A cover is wanted for the lower part of a robot's lifting column, to hide cables and carry a touch display. Heights count from its seat, two brackets that can be set up and down, with M4 threads 122 mm before and behind the column's axis and 88 mm to each side. At 317 mm a 130 mm square collar with 10 mm corners must end flush with the cover's top and steady it. The camera head comes down to 321 mm. The robot's outer shell lies from 7 to 10 mm above the seat, with a 223 x 205 mm opening, and lifts off over the cover. The display is 146 x 88 mm, with a body of 134 x 76 mm that stands 11 mm deep; its middle is 203 mm up on the front, and people press it. Indoors, painted white, 50 a year, with little money for tools.

With little money for tools, I vacuum form the cover from ABS over a raised tool, to a mean wall of 3 mm. The sheet shrinks onto such a tool, so the sides need draft. They taper from 220 x 202 mm at the foot to 180 x 168 at the top, 3.6° and 3.1°, and the foot still passes the shell's opening with 1.5 mm all round. Corners of 14 mm keep the sheet from thinning too far.

A flange of 264 x 216 mm is formed with it. It is wider than the shell's opening, so the four screws are out of sight, yet the shell lifts off without touching them.

The roof opening is routed to 131 mm square. The collar then steadies the top with 0.5 mm of play, and needs no screws there. The display's opening is 135 x 79 mm: its body passes, and a rim of about 5 mm is left to stick it to. Formed thickness varies, and the adjustable brackets bring the roof flush.

The model, in FreeCAD:

```python
"""Tower. Vacuum formed. It stands on the column's two brackets, and the fixed collar steadies its roof. The wall is drawn at its mean."""

from math import cos, radians, sin
import FreeCAD as App
import Part
from FreeCAD import Vector

TOWER_TOP, TOWER_FOOT_SIZE, TOWER_TOP_SIZE = 762, (110, 101), (90, 84)  # half length, half width
TOWER_WALL = 3
TOWER_CORNER = 14
TOWER_BLEND = 6
TOWER_Z, TOWER_FLANGE, TOWER_SCREWS = 445, (132, 108), (122, 88)  # its flange lies under the shell
DISPLAY_Z, DISPLAY_SIZE = 648, (146, 88)
FIXED_W = 130
TUBE_CORNER = 10
COLLAR_GAP = 0.5
BOTH = (-1, 1)


def corners(x, y):
    return [(a * x, b * y) for a in BOTH for b in BOTH]


def outline(w, h, r, inset=0, z=0):
    """A rounded rectangle about the z axis, smaller by inset on each side."""
    x, y, r = w / 2 - r, h / 2 - r, r - inset
    turns = []
    for k, (a, b) in enumerate(((1, -1), (1, 1), (-1, 1), (-1, -1))):
        angles = [radians(90 * k + t) for t in (-90, -45, 0)]
        turns.append([Vector(a * x + r * cos(t), b * y + r * sin(t), z) for t in angles])
    edges = []
    for k, (start, middle, end) in enumerate(turns):
        edges.append(Part.LineSegment(turns[k - 1][2], start).toShape())
        edges.append(Part.Arc(start, middle, end).toShape())
    return Part.Wire(edges)


def tower_body(inset):
    """The tower's solid form on its flange, smaller by inset."""
    foot, top = TOWER_WALL - inset, TOWER_TOP - TOWER_Z - inset
    rings = [outline(2 * size[0], 2 * size[1], TOWER_CORNER, inset, z)
             for size, z in ((TOWER_FOOT_SIZE, foot), (TOWER_TOP_SIZE, top))]
    body = Part.makeLoft(rings, True, True)
    body = body.makeFillet(6 - inset, [e for e in body.Edges if abs(e.CenterOfMass.z - top) < 1e-3])
    body = body.fuse(Part.makeBox(300, 300, 10, Vector(-150, -150, foot - 10)))
    return body.makeFillet(TOWER_BLEND + inset, [e for e in body.Edges if abs(e.CenterOfMass.z - foot) < 1e-3 and e.Length < 250])


def tower_openings():
    """For the column and the display, as faces outside the tower."""
    column = Part.Face(outline(FIXED_W, FIXED_W, TUBE_CORNER, -COLLAR_GAP, TOWER_TOP - TOWER_Z))
    display = Part.Face(outline(DISPLAY_SIZE[0] - 11, DISPLAY_SIZE[1] - 9, 3))
    display.Placement = App.Placement(Vector(-TOWER_FOOT_SIZE[0], 0, DISPLAY_Z - TOWER_Z), App.Rotation(Vector(1, 1, 1), 120))
    return column, display


column, display = tower_openings()
tower = tower_body(0).cut(tower_body(TOWER_WALL))
flange = Part.Face(outline(2 * TOWER_FLANGE[0], 2 * TOWER_FLANGE[1], TOWER_CORNER + 10))
tower = tower.common(flange.extrude(Vector(0, 0, TOWER_TOP)))
tower = tower.cut(column.extrude(Vector(0, 0, -TOWER_WALL)))
tower = tower.cut(display.extrude(Vector(25, 0, 0)))
for x, y in corners(*TOWER_SCREWS):
    tower = tower.cut(Part.makeCylinder(5 / 2, TOWER_WALL, Vector(x, y, 0)))

result = tower
Part.show(result)
```
